We need the cup that holds one motor at the end of a toy quadcopter's arm. Datum: the motor's axis, at the cup's foot.

The can is 8.5 mm across and 20 mm long, shaft up, with a cap's lip at z = 21.3. Its wires leave below through the foot, with a 4.25 × 3.2 mm plug already fitted. The cap meets the cup at z = 17. Its two lugs hang at right angles to the arm, 5.75 mm from the axis, each with a 2 mm wide window whose sill is at 13.5.

Inboard, arm plates lie below z = 4 and above z = 8, with brick studs at 9.7 and 17.7 mm; the plates end 5.8 mm from the axis. Outboard, a guard's foot rests at z = 14.5. Its prongs, 2.0 mm radially × 4.6 mm, are centred at 6.85 mm and catch at z = 11.85.

Pressing on a propeller gives 30 N down; torque peaks at 3 N mm. The can may reach 85 °C. 320,000 a year.

Four neighbours meet here, so I put them all on one ABS moulding that needs no slides.

The can stands on a 1.1 mm floor, which leaves 0.2 mm under the lip for a long can. A 6 mm hole passes the plug, which is 5.3 mm across its corners, and leaves a ledge of about 1.2 mm. The 30 N press makes roughly 1 MPa on it.

The bore opens from 8.7 to 9.0 mm for draft. Three ribs at 8.45 mm are 0.05 mm tight on the can. They take the torque, and the space between them holds air.

Inboard, a hollow tab with two studs fills the level between the arm plates. On the flanks, ramped catches reach 6.1 mm from the axis, 0.35 mm over the lugs' inner faces, with flat undersides at 13.6. Outboard, a loop 2.5 mm high has a 2.1 × 4.8 mm slot for the guard's prongs.

The model, in CadQuery:

```python
"""Motor pod."""

import math
import cadquery as cq

PITCH = 8
PLATE_H = 4
SIDE_PLAY = 0.1
PLATE_W = PITCH - 2 * SIDE_PLAY
BRICK_WALL, BRICK_ROOF = 1.05, 0.95
STUD_D, STUD_H, STUD_EDGE = 4.85, 3, 0.3
STUD_LAND, STUD_TOP_D = 1.6, 4.7  # a stud tapers above its land, so it is gripped only where wall and pin can give
STUD_CORE_D, STUD_CAP = 3, 1.2
RIB_GRIP, PIN_GRIP = 0.05, 0.02  # tight on a stud's diameter, most at the springy walls: 6.5 N a stud, 23 N a plate of four; a brick mould holds each to 0.01
RIB_R, PIN_R = (STUD_D - RIB_GRIP) / 2, (PITCH - STUD_D + PIN_GRIP) / 2
PIN_HOLE_D, RIB_ANGLE = 1.3, 14
LEAD_IN = 0.3
DRAFT = 0.6
ARM_L = 33.7  # corner stud to motor axis
LEG_PLATES = 4
LOWER_Z = LEG_PLATES * PLATE_H
FRAME_Z = LOWER_Z + PLATE_H
POD_Z = LOWER_Z
POD_FOOT_D = 10.8
POD_D = 11.1
POD_SEAM_D = 11
POD_WAIST, POD_SEAM = 13.6, 17
POD_FLOOR, WIRE_HOLE_D = 1.1, 6  # the can stands on the floor, and its lead passes the hole with the plug on
BORE_D, BORE_TOP_D = 8.7, 9
SEAT_D, SEAT_RIBS, SEAT_RIB_ANGLE, SEAT_TOP = 8.45, 3, 12, 13  # straight ribs, 0.05 tight on an 8520 can, with air between them
LUG_W = 4.4
LUG_IN = 5.75
LUG_LEG = 1.2
CATCH, CATCH_LAND, CATCH_RAMP, CATCH_PLAY = 0.35, 0.5, 1.8, 0.1
TAB_SADDLE_R = 5.67
LOOP_Z, LOOP_H, LOOP_W, LOOP_R = 12, 2.5, 6.7, 9.2
SLOT_IN, SLOT_OUT, SLOT_W = 5.8, 7.9, 4.8
SHUT_OFF = 3


def slope(degrees):
    return math.tan(math.radians(degrees))


def turned(outline, angle=360):
    """A solid of revolution about z from (radius, z) corners."""
    return cq.Workplane("XZ").polyline(outline).close().revolve(angle, (0, 0, 0), (0, 1, 0))


def spun(body, angle):
    """The body turned about z."""
    return body.rotate((0, 0, 0), (0, 0, 1), angle)


def stud():
    return (
        turned([(0, 0), (STUD_D / 2, 0), (STUD_D / 2, STUD_LAND), (STUD_TOP_D / 2, STUD_H), (0, STUD_H)])
        .edges(">Z")
        .fillet(STUD_EDGE)
    )


def grip_rib():
    """A rib on the wall at +x of a stud place."""
    back, top = (PLATE_W - BRICK_WALL) / 2, PLATE_H - BRICK_ROOF / 2
    outline = [(RIB_R + LEAD_IN, 0), (back, 0), (back, top), (RIB_R, top), (RIB_R, LEAD_IN)]
    return spun(turned(outline, RIB_ANGLE), -RIB_ANGLE / 2)


def grip_pin():
    """The hollow pin between two stud places."""
    r, hole, roof = PIN_R, PIN_HOLE_D / 2, PLATE_H - BRICK_ROOF
    return turned([(hole, 0), (r - LEAD_IN, 0), (r, LEAD_IN), (r, roof + BRICK_ROOF / 2), (0, roof + BRICK_ROOF / 2), (0, roof), (hole - 0.05, roof)])


TAB_Z = FRAME_Z - POD_Z
TAB_PLACES = [(k * PITCH - ARM_L, 0) for k in (2, 3)]
TAB_END = TAB_PLACES[0][0] - PLATE_W / 2
TAB_ROOT = TAB_PLACES[1][0] + PLATE_W / 2
TAB_MID = (TAB_END + TAB_ROOT) / 2


def pod_bore():
    """The room for the can, with a lead-in, and the hole for its wires."""
    r, hole = BORE_TOP_D / 2, WIRE_HOLE_D / 2
    return turned([(0, 0), (hole, 0), (hole + 0.05, POD_FLOOR), (BORE_D / 2, POD_FLOOR), (r, POD_SEAM - LEAD_IN), (r + 0.15, POD_SEAM), (0, POD_SEAM)])


def seat_rib():
    """A rib on the bore's wall at +x, with a long ramp that leads the can in."""
    back = BORE_TOP_D / 2 + 0.1
    outline = [(SEAT_D / 2, POD_FLOOR), (back, POD_FLOOR), (back, POD_SEAM - 1), (SEAT_D / 2, SEAT_TOP)]
    return spun(turned(outline, SEAT_RIB_ANGLE), -SEAT_RIB_ANGLE / 2)


def pod_catch():
    """A ramped catch on the barrel's flank at +x, for one of the cap's lugs."""
    root, tip, top = POD_SEAM_D / 2 - 0.2, LUG_IN + CATCH, POD_WAIST + CATCH_LAND + CATCH_RAMP
    return (
        cq.Workplane("XZ")
        .polyline([(root, POD_WAIST), (tip, POD_WAIST), (tip, POD_WAIST + CATCH_LAND), (root, top)])
        .close()
        .extrude(LUG_W / 2 - LUG_LEG - CATCH_PLAY, both=True)
    )


def tab_side():
    """All that lies on the tab's side of the step in the barrel's parting line."""
    edge, far = 0.3 - PLATE_W / 2, -2 * ARM_L
    return (
        cq.Workplane("XZ")
        .polyline([(far, TAB_Z), (edge, TAB_Z), (edge + (POD_WAIST - TAB_Z) * slope(SHUT_OFF), POD_WAIST), (far, POD_WAIST)])
        .close()
        .extrude(ARM_L, both=True)
    )


def guard_loop():
    """The loop for the guard's foot."""
    corner = math.sqrt(LOOP_R**2 - (LOOP_W / 2) ** 2)
    slot = (
        cq.Workplane("XY", origin=((SLOT_IN + SLOT_OUT) / 2, 0, LOOP_Z))
        .rect(SLOT_OUT - SLOT_IN, SLOT_W)
        .extrude(LOOP_H)
    )
    return (
        cq.Workplane("XY", origin=(0, 0, LOOP_Z))
        .moveTo(0, -LOOP_W / 2)
        .lineTo(corner, -LOOP_W / 2)
        .threePointArc((LOOP_R, 0), (corner, LOOP_W / 2))
        .lineTo(0, LOOP_W / 2)
        .close()
        .extrude(LOOP_H)
        .edges("|Z")
        .edges(">X")
        .fillet(0.5)
        .cut(slot)
    )


# saddle where the tab meets the barrel
part = turned([(0, TAB_Z), (TAB_SADDLE_R, TAB_Z), (POD_D / 2, POD_WAIST), (0, POD_WAIST)]).intersect(tab_side())

# barrel and catches
part = part.union(turned([(0, 0), (POD_FOOT_D / 2 - 0.4, 0), (POD_FOOT_D / 2, 0.4), (POD_D / 2, POD_WAIST), (POD_SEAM_D / 2, POD_SEAM), (0, POD_SEAM)]))
for angle in (90, 270):
    part = part.union(spun(pod_catch(), angle))

# loop for the guard's foot
part = part.union(guard_loop())

# tab
part = part.union(
    cq.Workplane("XY", origin=(TAB_END / 2, 0, TAB_Z))
    .rect(-TAB_END, PLATE_W)
    .extrude(PLATE_H, taper=DRAFT)
)
part = part.cut(
    cq.Workplane("XY", origin=(TAB_MID, 0, TAB_Z))
    .rect(TAB_ROOT - TAB_END - 2 * BRICK_WALL, PLATE_W - 2 * BRICK_WALL)
    .extrude(PLATE_H - BRICK_ROOF, taper=DRAFT)
)

# a pin between the stud places, and a rib on each wall beside a place
part = part.union(grip_pin().translate((TAB_MID, 0, TAB_Z)))
for (x, y), angles in zip(TAB_PLACES, [(90, 180, 270), (270, 0, 90)]):
    for angle in angles:
        part = part.union(spun(grip_rib(), angle).translate((x, y, TAB_Z)))

# studs, cored from below through the roof
core_h = BRICK_ROOF + STUD_H - STUD_CAP
core = turned([(0, 0), (STUD_CORE_D / 2, 0), (STUD_CORE_D / 2 - 0.05, core_h), (0, core_h)])
for x, y in TAB_PLACES:
    part = part.union(stud().translate((x, y, TAB_Z + PLATE_H)))
    part = part.cut(core.translate((x, y, TAB_Z + PLATE_H - BRICK_ROOF)))

# motor seat
part = part.cut(pod_bore())
for k in range(SEAT_RIBS):
    part = part.union(spun(seat_rib(), k * 360 / SEAT_RIBS))

result = part
```
